This frame joins a robot hand's fingers and thumb to its wrist. Datum: wrist face, x to the fingers, y out of the palm, z to the thumb, mm.

Wrist flange: face at x 11; M3 at y -5.5 and 3.5, z ±10.5; 3 mm dowels at y -1, z ±5. Finger brackets, 17 wide, seat from behind on y 4, 10.4 to 18.2 behind knuckles at x 136.5 (little 135.7), z 28.2, 9, -10.2, -29.4, fanned 2, 0, -3, -6°; M2 at 12.4 and 16.4 behind, ±6.4. Servos, 10.8 wide, end at M3 tail screws 77.8 behind, seats y -5.3. Thumb bracket: y 4, M2 at x/z 51.8/19.5, 51.8/25.5, 67.8/17.3. Thumb servo: y 9, M3 at 62/-29.6. A strap on y -8.3 holds the outer ends of the finger servos' tail screws; strap, board and covers follow your screws. Wrist socket, in the neck: solder cups at x 23, z 0, ending at y -9.5; its 2.1 mm lead runs through the stem to the board. The neck slides on over the stem from the wrist, with socket and lead already in it.

Room: y ±12, z ±38; neck, x 37 to 40: y -9.2 to 7.2, z ±14.2. Load: 78 N toward the back (-y) at x 212. Dry; 1,000 yearly.

The 78 N makes 13.3 N m just past the neck, so the frame is one piece of 7075, milled from both faces. The stem fills the neck opening, 28 by 16 mm, and is hollowed to two rails 4 mm wide. Where they are 13 mm deep they would see 59 MPa alone, far below the 503 MPa yield.

A 5.5 mm web carries everything else. Four windows 11.8 mm wide let the servos sink into it, and five ribs between and beside them run from the tail wall toward the knuckles. The knuckle bar is 3 mm thick at its ends and 5.5 mm over most of its width, since the finger screws thread into it. A 1 mm lip in front of each bracket takes its forward thrust, so the M2 screws need not take it in shear. Window corners have a radius of 3.1 mm for the cutter.

The part in build123d (millimetres):

```python
"""Palm frame. Five ribs beside the servos tie the knuckle bar to the tail wall, and the stem's rails run on into that wall."""

import cmath
import math
from build123d import *

def polar(radius, angle):
    """A point in the plane of a linkage, as a complex number."""
    return cmath.rect(radius, math.radians(angle))


FLANGE_L = 11
FLANGE_SCREWS = [(y, z) for y in (-5.5, 3.5) for z in (-10.5, 10.5)]
FLANGE_DOWELS = [(-1, -5), (-1, 5)]
OUTLET_X = 23
NECK_END = 40
WALL = 1.6
PALM_FRONT = [(125.9, -37.2), (127.6, -16), (127.6, 36.4)]  # x, z
COVER_SCREW_Y = -7
COVER_SCREWS = [(71.5, 34.6), (116.3, 36.2), (76, -34.7), (114, -37.2)]  # x, and z of the frame's ear
SHELL_SCREWS = [(114.2, 7, 18.2), (114.2, 7, -18), (82, 4, -32.4), (45, 4, -20)]  # x, y of the seat, z
SHELL_HEADS = (-0.8, -0.8, -4.3, -1.5)
LEAD_GRIP_X = 83
FRAME_BACK = -1.5
FRAME_FACE = 4
BAR_FACE = 7
EAR_TOP = -9
LIP_H = 1
LIP_T = 2
FRAME_RIB_END, SHELL_NOTCH, CUTTER_R = 108, 6.4, 3.1
BAR_CROWN, BAR_CROWN_Z, BOSS_POCKET = 9.5, (-32, 31), 2.7
STEM_W, STEM_Y, STEM_FOOT, STEM_RAIL, STEM_WINDOW_END = 28, (-9, 7), 9, 4, 48
STEM_CHANNEL, STEM_CHANNEL_FLOOR = 9, -3.6
RELIEF_D, NECK_RELIEFS = 3.4, [(NECK_END + 0.7, side * (STEM_W / 2 + 1.5)) for side in (1, -1)]
TAIL_WALL = (54.6, 61.4)
PILLAR_W = 6
PILLAR_THREAD = 9
SERVO_WINDOW, SERVO_FLOOR, NOSE_CHANNEL, GROOVE_FLOOR, SOCKET_FLOOR = 11.8, 1.6, 11, 0.8, 2.8
FINGERS = {"index": (136.5, 28.2, 2, 47), "middle": (136.5, 9, 0, 49.5), "ring": (136.5, -10.2, -3, 47), "little": (135.7, -29.4, -6, 40)}
FINGER_OPEN = 3.3
CRANK = polar(7.2, -142)
FOOT_X = (-18.2, -10.4)
FOOT_HOLES = [(x, z) for x in (-16.4, -12.4) for z in (6.4, -6.4)]
SWING_AXIS = (18, 22.5)
SWING_X, SWING_CRANK, SWING_CRANK_OUT, SWING_TAIL_Y = 62, 8, -151, 10.5
LUGS = (50, 66)
LUG_R = 5
THUMB_BRACKET_SCREWS = [(51.8, 19.5), (51.8, 25.5), (67.8, 17.3)]
SHAFT_PRESS = 2.98
INLINE_L = 63.7
FOLDED_L = 42.5
ROD_END_L = 5.5
LONG_ROD_END_L = 8.5
STROKE_SPARE = 0.18
BALL_W = 3
TAIL_Y = -6.8
BOARD_X = 87
BOARD_Y = 5.5
BOARD_L = 24.5
BOARD_HOLES, BOARD_THREAD = [(-16.7, 9.25), (17.9, 10), (0.2, 21)], 5
INLET_AT = 1.4
SOCKETS = {"index": 25.1, "middle": 12.8, "ring": -7.6, "little": -24, "thumb": 5.1, "swing": -15.6}
PLAN = Plane.XZ  # sketches in x and z; its normal points to the back


def xy(point):
    return point.real, point.imag


def at(point, angle=0, z=0):
    return Pos(point.real, point.imag, z) * Rot(0, 0, angle)


FINGER_TAIL = complex(round((CRANK * polar(1, FINGER_OPEN)).real - INLINE_L - LONG_ROD_END_L - STROKE_SPARE, 2), TAIL_Y)
SWING_PIN = complex(*SWING_AXIS) + polar(SWING_CRANK, SWING_CRANK_OUT)
SWING_TAIL = complex(SWING_TAIL_Y, round(SWING_PIN.imag - FOLDED_L - ROD_END_L - STROKE_SPARE, 2))
KNUCKLES_IN_PLAN = [at(complex(x, z), fan) for x, z, fan, _ in FINGERS.values()]
TAIL_SCREWS = [xy(complex(x, z) + polar(FINGER_TAIL.real, fan)) for x, z, fan, _ in FINGERS.values()]
STRAP_SCREWS = [(sum(TAIL_WALL) / 2, (a[1] + b[1]) / 2) for a, b in (TAIL_SCREWS[:2], TAIL_SCREWS[2:])]
FOOT_SCREWS = [xy(complex(x, z) + complex(*hole) * polar(1, fan)) for x, z, fan, _ in FINGERS.values() for hole in FOOT_HOLES]


def belt(*wheels):
    """The face inside a belt round circles (centre, radius), given anticlockwise."""
    spans = []
    for (a, ra), (b, rb) in zip(wheels, wheels[1:] + wheels[:1]):
        out = (b - a) / abs(b - a) * cmath.exp(-1j * math.acos((ra - rb) / abs(b - a)))
        spans.append((a + ra * out, b + rb * out))
    with BuildSketch() as sketch:
        with BuildLine():
            for (start, end), (onward, _) in zip(spans, spans[1:] + spans[:1]):
                Line(xy(start), xy(end))
                TangentArc(xy(end), xy(onward), tangent=xy(end - start))
        make_face()
    return sketch.sketch


def outline(corners):
    """The face inside corners (x, y, radius)."""
    with BuildSketch() as sketch:
        with BuildLine():
            Polyline([corner[:2] for corner in corners], close=True)
        make_face()
        for x, y, radius in corners:
            if radius:
                fillet(sketch.vertices().sort_by_distance((x, y, 0))[0], radius)
    return sketch.sketch


def oblong(x0, x1, y0, y1, radius=0):
    return outline([(x0, y0, radius), (x1, y0, radius), (x1, y1, radius), (x0, y1, radius)])


def discs(d, *centres):
    with BuildSketch() as sketch:
        with Locations([c if isinstance(c, tuple) else xy(c) for c in centres]):
            Circle(d / 2)
    return sketch.sketch


def along_z(sketch, z0, z1, mode=Mode.ADD):
    return extrude(Pos(0, 0, z0) * sketch, z1 - z0, dir=(0, 0, 1), mode=mode)


def along_y(sketch, y0, y1, mode=Mode.ADD):
    """Extrudes a sketch in x and z."""
    return extrude(PLAN.offset(-y0) * sketch, y1 - y0, dir=(0, 1, 0), mode=mode)


def along_x(sketch, x0, x1, mode=Mode.ADD):
    """Extrudes a sketch in y and z."""
    return extrude(Plane.YZ.offset(x0) * sketch, x1 - x0, dir=(1, 0, 0), mode=mode)


def palm_plan(back=0):
    return outline([(30, -50, 0), (PALM_FRONT[0][0] - back, -50, 0), *((x - back, z, 0) for x, z in PALM_FRONT[:2]), (PALM_FRONT[2][0] - back, 50, 0), (30, 50, 0)])


def frame_plan():
    front = FOOT_X[1] + LIP_T
    return outline([(FLANGE_L, -STEM_W / 2, 0), (NECK_END, -STEM_W / 2, 0), (NECK_END, -21, 1), (57, -33, 6), (72, -34.7, 0), (80, -34.7, 0), (100, -36.4, 0),
                    (110, -37.2, 0), (120, -37.2, 0), (FINGERS["little"][0] + front - 0.7, -36.8, 0), (FINGERS["ring"][0] + front, -14, 0),
                    (FINGERS["index"][0] + front, 36.2, 0), (110, 36.2, 0), (76, 34.6, 0), (67, 34.6, 0), (54, 32, 6), (NECK_END, 21, 1),
                    (NECK_END, STEM_W / 2, 0), (FLANGE_L, STEM_W / 2, 0)])


tail, seat, bar = FINGER_TAIL.real, TAIL_Y + BALL_W / 2, BOARD_X + BOARD_L + 0.5
with BuildPart() as frame:
    along_y(oblong(NECK_END, 130, -40, 40), FRAME_BACK, FRAME_FACE)
    along_y(oblong(FLANGE_L, NECK_END + 2, -STEM_W / 2, STEM_W / 2), *STEM_Y)
    along_y(oblong(NECK_END, STEM_WINDOW_END + 3, -STEM_W / 2, STEM_W / 2), STEM_Y[0], FRAME_BACK)  # rails
    along_y(outline([(NECK_END, -STEM_W / 2, 0), (TAIL_WALL[0], -STEM_W / 2, 1.6), (TAIL_WALL[0], -40, 0), (FRAME_RIB_END, -40, 0), (FRAME_RIB_END, 40, 0),
                     (TAIL_WALL[0], 40, 0), (TAIL_WALL[0], STEM_W / 2, 1.6), (NECK_END, STEM_W / 2, 0)]), seat, FRAME_BACK)  # tail wall and ribs
    along_y(oblong(bar, 130, -40, 40), FRAME_FACE, BAR_FACE)  # knuckle bar
    pockets = [belt((complex(x, z), BOSS_POCKET), (complex(bar - 1, z), BOSS_POCKET)) for x, _, z in SHELL_SCREWS[:2]]
    along_y((oblong(bar, 130, *BAR_CROWN_Z) & palm_plan(0.75 * WALL + 0.3)) - pockets, BAR_FACE, BAR_CROWN)
    along_y(oblong(bar - 0.5, 130, -25, 25), -12, SHELL_HEADS[0], Mode.SUBTRACT)  # seats of the shell screws
    along_y(oblong(SHELL_SCREWS[2][0] - SHELL_NOTCH / 2, SHELL_SCREWS[2][0] + SHELL_NOTCH / 2, -40, -25), -12, SHELL_HEADS[2], Mode.SUBTRACT)
    for x, z in COVER_SCREWS:
        along_y(oblong(x - 2.6, x + 2.6, z - 2.6, z + 2.6), EAR_TOP, FRAME_BACK)
    for _, z in STRAP_SCREWS:
        along_y(oblong(*TAIL_WALL, z - PILLAR_W / 2, z + PILLAR_W / 2), seat - BALL_W, seat)
    along_y(discs(6, (SWING_X, SWING_TAIL.imag)), FRAME_FACE, SWING_TAIL_Y - BALL_W / 2)
    along_y(discs(4.6, *((BOARD_X + v, u) for u, v in BOARD_HOLES)), FRAME_FACE, BOARD_Y)
    across_at, along_at = BOARD_HOLES[-1]
    along_y(oblong(BOARD_X + along_at, 120, across_at - 2.3, across_at + 2.3), FRAME_FACE, BOARD_Y)
    along_y(oblong(LUGS[0] - 2.5, LUGS[0] - 0.02, 18, 25), FRAME_FACE, BOARD_Y)  # fences for the thumb bracket
    along_y(oblong(55, 66, SWING_AXIS[1] + LUG_R + 0.02, 30), FRAME_FACE, BOARD_Y)
    along_y(frame_plan(), -12, 12, Mode.INTERSECT)
    along_y(discs(RELIEF_D, *NECK_RELIEFS), -12, 12, Mode.SUBTRACT)
    along_y(oblong(FLANGE_L + STEM_FOOT, STEM_WINDOW_END, STEM_RAIL - STEM_W / 2, STEM_W / 2 - STEM_RAIL, 5.2), -12, 12, Mode.SUBTRACT)
    along_y(discs(10.4, (OUTLET_X, 0)), -12, 12, Mode.SUBTRACT)  # clears the wrist socket's solder cups
    along_y(oblong(0, OUTLET_X, -STEM_CHANNEL / 2, STEM_CHANNEL / 2), -12, STEM_CHANNEL_FLOOR, Mode.SUBTRACT)  # passes their lead as the neck goes on
    along_y(oblong(NECK_END, 72, INLET_AT - 1.8, INLET_AT + 1.8), GROOVE_FLOOR, 12, Mode.SUBTRACT)
    along_y(oblong(TAIL_WALL[1] - 1, LEAD_GRIP_X + 1, INLET_AT - 6, INLET_AT + 6, 1.6), GROOVE_FLOOR, 12, Mode.SUBTRACT)
    along_y(oblong(BOARD_X - 10, BOARD_X + 6.5, SOCKETS["little"], SOCKETS["ring"]), SOCKET_FLOOR, 12, Mode.SUBTRACT)
    along_y(oblong(BOARD_X - 2.5, BOARD_X + 9.5, SOCKETS["thumb"] - 3, SOCKETS["middle"] + 3, CUTTER_R), -12, 12, Mode.SUBTRACT)  # lets two plugs through
    for place in KNUCKLES_IN_PLAN:
        along_y(place * oblong(tail + 2.9, -50, -SERVO_WINDOW / 2, SERVO_WINDOW / 2, CUTTER_R), seat, SERVO_FLOOR, Mode.SUBTRACT)
        along_y(place * oblong(tail + 7.2, -28, -SERVO_WINDOW / 2, SERVO_WINDOW / 2, CUTTER_R), -12, 12, Mode.SUBTRACT)
        along_y(place * oblong(-40, 0, -NOSE_CHANNEL / 2, NOSE_CHANNEL / 2), -12, FRAME_FACE, Mode.SUBTRACT)
        along_y(place * oblong(FOOT_X[0] - 0.15, FOOT_X[1] + 0.03, -10, 10), -12, FRAME_FACE, Mode.SUBTRACT)
        along_y(place * oblong(FOOT_X[0], 0, -12, 12), -12, FRAME_FACE - LIP_H, Mode.SUBTRACT)
        along_y(place * oblong(FOOT_X[1] + 0.03, 0, -NOSE_CHANNEL / 2, NOSE_CHANNEL / 2) & frame_plan(), FRAME_FACE - LIP_H, FRAME_FACE)  # the lip takes the thrust all across
    along_y(discs(3, *TAIL_SCREWS), -12, 12, Mode.SUBTRACT)
    along_y(discs(3, (SWING_X, SWING_TAIL.imag)), SWING_TAIL_Y - BALL_W / 2 - PILLAR_THREAD, 12, Mode.SUBTRACT)
    along_y(discs(3, *STRAP_SCREWS), -12, seat - BALL_W + PILLAR_THREAD, Mode.SUBTRACT)
    along_y(discs(2, *FOOT_SCREWS), -12, 12, Mode.SUBTRACT)
    along_y(discs(2, *((BOARD_X + v, u) for u, v in BOARD_HOLES)), BOARD_Y - BOARD_THREAD, 12, Mode.SUBTRACT)
    along_y(discs(2.2, *THUMB_BRACKET_SCREWS), -12, 12, Mode.SUBTRACT)
    along_y(discs(2.4, *((x, z) for x, _, z in SHELL_SCREWS)), -12, 12, Mode.SUBTRACT)
    for x, z in COVER_SCREWS:
        along_z(discs(1.6, (x, COVER_SCREW_Y)), z - 3, z + 3, Mode.SUBTRACT)
    along_x(discs(3, *FLANGE_SCREWS), FLANGE_L, FLANGE_L + 6.5, Mode.SUBTRACT)
    along_x(discs(SHAFT_PRESS, *FLANGE_DOWELS), FLANGE_L, FLANGE_L + STEM_FOOT + 1, Mode.SUBTRACT)

result = frame.part
```
